We need 300 a year of the piece that joins a welding robot's last two axes. From the wrist centre, y is the pitch axis and z points to the torch. It swings between cheeks 108 mm apart. On one side it takes a gearbox: 86 mm flange at y = -37, 68 mm spigot 14 long, eight M4 on a 77 circle. On the other it takes a bearing, 65 outside and 7 wide, with its outer face at y = 52.

In front, at z = 70, a bearing housing needs a 72 mm register and six M4 on a 93 circle. Through the register a ring gear reaches back to z = 59.5 and runs in grease; behind it a 42 x 4 shaft seal, from z = 55 to 59, keeps that grease off the cable. A gear shaft parallel to z at y = 38.4 has bearings of 16 x 5 from z = 34 and 19 x 6 from z = 51. Mitre gears at its inner end work in grease. A 24 mm torch cable passes through the middle and bends as the wrist swings. Pitch torque peaks at 56 N m, and spatter lands on it. Each of the two axes is set to zero with a pin gauge, which needs a 4 mm reamed hole in the body.

The cable wants the middle, so the body becomes two ears with a nose in front. I sand cast it in A356, with a core for the 39 mm gap between the ears, and mill the seats from three sides.

The ears end at y = ±52, 2 mm clear of each cheek. The gearbox ear has a radius of about 50, which leaves some 6 mm round its 88 mm mouth. The other needs only about 42. The nose is 104 across for the 93 bolt circle.

The mitre gears get a 60 mm room behind the support bearing. It stops 4.5 mm short of the cable gap, so the grease stays in. The gear shaft's bearings drop into one stepped bore from the front, with a groove for a circlip. Four M6 ports let grease in and out of the two gear rooms.

At 56 N m the gearbox screws share 56 / 0.0385 = 1.45 kN, about 180 N each.

The part in CadQuery (millimetres):

```python
"""Wrist body. The origin is the wrist centre and y the pitch axis, but the torch lies toward -x: the brief's z is -x here."""

import math
import cadquery as cq

LEAD = 0.5  # lead-in chamfer of seats and spigots
RING_GRIP = 0.015  # interference of a bearing's ring in its N7 seat or on its k5 journal
STOCK = 3  # machining stock on castings
DRAFT = 1.5
PRINT = 30  # how far a cored opening runs past the casting
DRILL_POINT = 140
SLIP = 0.02  # play of a bearing's ring that slides into place
MASTER_D, MASTER_DEPTH = 4, 7  # reamed holes on both sides of a joint: at its zero they lie in line and take a two-pin gauge
PITCH = {4: 0.7}
TAP_DRILL = {4: 3.3}


def polar(radius, angle):
    return radius * math.cos(math.radians(angle)), radius * math.sin(math.radians(angle))


def round_ends(y, radius_a, b, radius_b):
    """The outline at y that wraps two circles, one about the pitch axis and one at x = b, toward -x."""
    turn = 180 - math.degrees(math.acos((radius_a - radius_b) / -b))

    def on_b(angle):
        x, z = polar(radius_b, angle)
        return b + x, z

    return (
        cq.Workplane("XZ", origin=(0, y, 0))
        .moveTo(*on_b(turn))
        .threePointArc(on_b((turn + 180) / 2), on_b(180))
        .threePointArc(on_b(-(turn + 180) / 2), on_b(-turn))
        .lineTo(*polar(radius_a, -turn))
        .threePointArc(polar(radius_a, -turn / 2), (radius_a, 0))
        .threePointArc(polar(radius_a, turn / 2), polar(radius_a, turn))
        .close()
        .val()
    )


def ear(y0, y1, radius):
    """A drafted ear that stands at y0 and narrows toward y1."""
    by = abs(y1 - y0) * math.tan(math.radians(DRAFT))
    return cq.Workplane(obj=cq.Solid.makeLoft([round_ends(y0, radius, -44, 22), round_ends(y1, radius - by, -44, 22 - by)], True))


def spun(corners):
    """Revolves an outline of (radius, z) about z."""
    return cq.Workplane("XZ").polyline(corners).close().revolve(360, (0, 0, 0), (0, 1, 0)).val()


def seat(plane, origin, d, depth, lead=LEAD):
    """The cutter of a round machined recess, depth into the face at origin."""
    r = d / 2
    mouth = [(r + lead, 0), (r, -lead)] if lead else [(r, 0)]
    return spun([(0, 0), *mouth, (r, -depth), (0, -depth)]).moved(cq.Plane.named(plane, origin).location)


def tapped(size, depth):
    """The cutter of a blind tapped hole."""
    major, minor = size / 2, TAP_DRILL[size] / 2
    drilled = depth + math.ceil(2.5 * PITCH[size])
    point = minor / math.tan(math.radians(DRILL_POINT / 2))
    return spun([(0, 0), (major, 0), (major, -depth), (minor, -depth), (minor, -drilled), (0, -drilled - point)])


def hole(place, d, depth):
    """The cutter of a plain hole, depth down from place."""
    return cq.Workplane("XY").circle(d / 2).extrude(-depth).val().moved(place)


def outward(x, y=0, z=0):
    """A place at x, y, z whose z axis looks along +x."""
    return cq.Plane.named("YZ", (x, y, z)).location


def turned(axis, angle):
    return cq.Location((0, 0, 0), axis, angle)


# strain wave reducer, flat unit 20
REDUCER_D, REDUCER_SPIGOT, REDUCER_SPIGOT_LENGTH, REDUCER_OUTPUT_FACE = 86, 68, 14, 16
CHEEK_IN = 54
J5_MASTER_WAY = 102
EAR_OUT, NEAR_EAR_IN, FAR_EAR_IN = 52, 20, 19
NEAR_EAR_RADIUS, FAR_EAR_RADIUS = 50, 42
NOSE_D, NOSE_BACK, NOSE_FACE = 104, 50, 70
J6_MODULE = 0.8
RING_TEETH = 83
J6_PINION_TEETH = 13
J6_PINION_Y = J6_MODULE * (RING_TEETH + J6_PINION_TEETH) / 2
J5_Y = -(CHEEK_IN - 1 - REDUCER_OUTPUT_FACE)
J6_AT = cq.Plane((0, 0, 0), (0, -1, 0), (-1, 0, 0)).location  # z runs from the wrist centre toward the torch
SMALL_BEARING = (8, 16, 5)  # 688
PINION_BEARING = (8, 19, 6)  # 698, next to the pinion's teeth
SUPPORT_BEARING = (50, 65, 7)
SPACER_LENGTH = 12
MITRE_BACK = 22  # from the apex of the mitre gears to their backs
PINION_BEARINGS = (MITRE_BACK + SPACER_LENGTH, MITRE_BACK + 2 * SPACER_LENGTH + SMALL_BEARING[2])
SNAP_RING = (19.6, 1.3, 1)  # takes the mitre gear's thrust: groove, width, thickness
REAR_SEAL = (32, 42, 4)  # closes the ring gear's room toward the cable way
RING_ROOM_DEPTH = 11
NOSE_PORTS_Z, EAR_PORTS_Y = NOSE_FACE - RING_ROOM_DEPTH / 2, 35

# casting: two ears and the nose
r = NOSE_D / 2
nose = (
    cq.Workplane("XY")
    .polyline([(6 - NOSE_BACK, 0), (6 - NOSE_BACK, 12 - r), (-NOSE_BACK - 2, -r), (-NOSE_FACE - STOCK, -r), (-NOSE_FACE - STOCK, 0)])
    .close()
    .revolve(360, (0, 0, 0), (1, 0, 0))
    .edges("%CIRCLE")
    .edges("not <X")
    .fillet(6)
)
wrist = (
    ear(-NEAR_EAR_IN, -EAR_OUT - STOCK, NEAR_EAR_RADIUS + 1)
    .union(ear(FAR_EAR_IN, EAR_OUT + STOCK, FAR_EAR_RADIUS + 1))
    .union(nose)
)

# The gap between the ears and the straight way of the torch cable.
room = (
    cq.Workplane("XY")
    .box(80 + NOSE_BACK - 4, NEAR_EAR_IN + FAR_EAR_IN, 160, centered=(False, False, True))
    .edges("|Z")
    .fillet(8)
    .translate((4 - NOSE_BACK, -NEAR_EAR_IN, 0))
    .union(cq.Workplane("ZY", origin=(-40, 0, 0)).circle(19).extrude(NOSE_FACE + PRINT - 40))
)
wrist = wrist.cut(room)

# near ear: the reducer of J5
wrist = (
    wrist.cut(cq.Workplane("XZ", origin=(0, -EAR_OUT, 0)).rect(200, 200).extrude(2 * STOCK))
    .cut(seat("XZ", (0, -EAR_OUT, 0), REDUCER_D + 2, EAR_OUT + J5_Y))
    .cut(seat("XZ", (0, J5_Y, 0), REDUCER_SPIGOT, REDUCER_SPIGOT_LENGTH + 1))
)

# far ear: the support bearing and the mitre gears
wrist = (
    wrist.cut(cq.Workplane("ZX", origin=(0, EAR_OUT, 0)).rect(200, 200).extrude(2 * STOCK))
    .cut(seat("ZX", (0, EAR_OUT, 0), SUPPORT_BEARING[1] - RING_GRIP, SUPPORT_BEARING[2]))
    .cut(seat("ZX", (0, EAR_OUT - SUPPORT_BEARING[2], 0), 60, 21.5, 0))
)

# nose: the ring gear and its rear seal
wrist = (
    wrist.cut(cq.Workplane("ZY", origin=(-NOSE_FACE, 0, 0)).circle(NOSE_D / 2 + 3).extrude(2 * STOCK))
    .cut(seat("ZY", (-NOSE_FACE, 0, 0), 72, RING_ROOM_DEPTH))
    .cut(seat("ZY", (RING_ROOM_DEPTH - NOSE_FACE, 0, 0), *REAR_SEAL[1:]))
)

# the pinion's bearings, its snap ring and its way, which opens into the support bearing's shoulder
groove_width = SNAP_RING[2] + 0.1
groove_top = PINION_BEARINGS[1] + PINION_BEARING[2] + groove_width
wrist = (
    wrist.cut(seat("ZY", (-NOSE_FACE, J6_PINION_Y, 0), PINION_BEARING[1] + SLIP, NOSE_FACE - PINION_BEARINGS[1]))
    .cut(seat("ZY", (-PINION_BEARINGS[1], J6_PINION_Y, 0), SMALL_BEARING[1] + SLIP, PINION_BEARINGS[1] - PINION_BEARINGS[0], 0))
    .cut(seat("ZY", (-groove_top, J6_PINION_Y, 0), SNAP_RING[0], groove_width, 0))
    .cut(seat("ZY", (-PINION_BEARINGS[0], J6_PINION_Y, 0), 14, 12, 0))
)

# tapped holes of the reducer's case and of the nose
case_thread, nose_thread = tapped(4, 11), tapped(4, 12)
wrist = wrist.cut(
    cq.Workplane("XZ", origin=(0, J5_Y, 0))
    .polarArray(77 / 2, 22.5, 360, 8)
    .eachpoint(lambda place: case_thread.moved(place), True)
).cut(
    cq.Workplane(cq.Plane((-NOSE_FACE, 0, 0), (0, -1, 0), (-1, 0, 0)))
    .polarArray(93 / 2, 30, 360, 6)
    .eachpoint(lambda place: nose_thread.moved(place), True)
)

# an inlet and an outlet for the ring gear's room, and for the mitre gears'
for turn in (120, 300):
    wrist = wrist.cut(hole(J6_AT * turned((0, 0, 1), turn) * outward(NOSE_D / 2, 0, NOSE_PORTS_Z), 6, 17))
for turn in (-50, 50):
    wrist = wrist.cut(hole(turned((0, 1, 0), turn) * outward(FAR_EAR_RADIUS + 1, EAR_PORTS_Y), 6, 14))

# the gauge of J6 sits on the flange's dowel
for place in (
    turned((0, 1, 0), -J5_MASTER_WAY) * outward(FAR_EAR_RADIUS + 1, EAR_PORTS_Y),
    J6_AT * turned((0, 0, 1), 60) * outward(NOSE_D / 2, 0, NOSE_PORTS_Z - 2),
):
    wrist = wrist.cut(hole(place, MASTER_D, MASTER_DEPTH))

result = wrist
```
